Connector panel at the back of a robot's pedestal, for 12 V only. One a robot, 30 a year, indoors.

Datum: the pedestal's middle plane and the top of its base plate; x is positive to the robot's left. The panel's outer face stands 114 mm behind the pedestal's axis. The plate has 3.4 mm holes at x = ±40, 102 behind the axis. All parts sit 26 mm up: a supply inlet with a 21 mm thread at x = 40, a toggle switch with 12 mm at 10, a fuse holder with 15 mm at -16, and a stop socket with 12 mm at -43. In front of the panel, a door of inside radius 132 has a notch 120 wide and 54 high, which the panel should fill to the eye. Somebody will trip over the supply lead: allow for 50 N straight out.

Four round holes and a foot make this a sheet part: 2 mm aluminium, laser-cut, bent once and tumbled. It is 124 mm wide and 58 high, so it overlaps the notch by 2 mm at each side and 4 at the top. At radius 130 its edges still clear the door's inside.

The foot folds inward by 18 mm. Two M3 studs pressed into it drop through the base plate; they place the panel, and nuts from below hold it. The holes for the parts are 0.2 mm over their threads.

A 50 N tug at 26 mm gives 1.3 N m at the bend. Over 124 mm of width, with a section modulus of 83 mm³, that is 16 MPa, or 32 if only the inlet's half carries it, far below the sheet's yield. A thicker sheet isn't needed.

The model, in FreeCAD:

```python
"""Rear panel. Its outer face is y = 0, and its foot lies on z = 0, with two studs that place it on the base plate."""

import math

import FreeCAD as App
import Part
from FreeCAD import Vector

SHEET = 2
BEND_R = 2
BEND = SHEET + BEND_R
FOOT_H = 6
BASE_T = 2
FLOOR = FOOT_H + BASE_T
PANEL_W, PANEL_H, PANEL_Y, PANEL_FOOT, PANEL_SCREWS = 124, 58, 114, 18, (80, 12)
PANEL_Z, PANEL_PARTS = 34, {"Inlet": (40, 21), "Main switch": (10, 12), "Fuse holder": (-16, 15), "Stop socket": (-43, 12)}  # x and thread


def flange(at, out, up, width, height):
    """A right-angle bend and its leg. The bend starts at a point of the sheet's outer face, runs toward out and folds toward up."""
    side = out.cross(up)
    start = at - side * (width / 2)
    c = math.sqrt(0.5)

    def point(u, v):
        return start + out * u + up * v

    edges = [
        Part.Arc(point(0, 0), point(BEND * c, BEND - BEND * c), point(BEND, BEND)).toShape(),
        Part.LineSegment(point(BEND, BEND), point(BEND, height)).toShape(),
        Part.LineSegment(point(BEND, height), point(BEND_R, height)).toShape(),
        Part.LineSegment(point(BEND_R, height), point(BEND_R, BEND)).toShape(),
        Part.Arc(point(BEND_R, BEND), point(BEND_R * c, BEND - BEND_R * c), point(0, SHEET)).toShape(),
        Part.LineSegment(point(0, SHEET), point(0, 0)).toShape(),
    ]
    return Part.Face(Part.Wire(edges)).extrude(side * width)


PANEL_HOLES = [(s * PANEL_SCREWS[0] / 2, PANEL_Y - PANEL_SCREWS[1]) for s in (-1, 1)]

panel = Part.makeBox(PANEL_W, SHEET, PANEL_H - BEND, Vector(-PANEL_W / 2, -SHEET, BEND))
leg = flange(Vector(0, 0, BEND), Vector(0, 0, -1), Vector(0, -1, 0), PANEL_W, PANEL_FOOT)
panel = panel.fuse(leg).removeSplitter()

# The two top corners and the two corners of the foot
corners = [
    e for e in panel.Edges
    if abs(abs(e.CenterOfMass.x) - PANEL_W / 2) < 1e-4
    and (abs(e.CenterOfMass.z - PANEL_H) < 1e-4 or abs(e.CenterOfMass.y + PANEL_FOOT) < 1e-4)
]
panel = panel.makeFillet(3, corners)

holes = [
    Part.makeCylinder(d / 2 + 0.1, SHEET + 2, Vector(x, 1, PANEL_Z - FLOOR), Vector(0, -1, 0))
    for x, d in PANEL_PARTS.values()
]
holes += [Part.makeCylinder(3 / 2, SHEET + 2, Vector(x, y - PANEL_Y, -1)) for x, y in PANEL_HOLES]
panel = panel.cut(holes)

result = panel
Part.show(result)
```
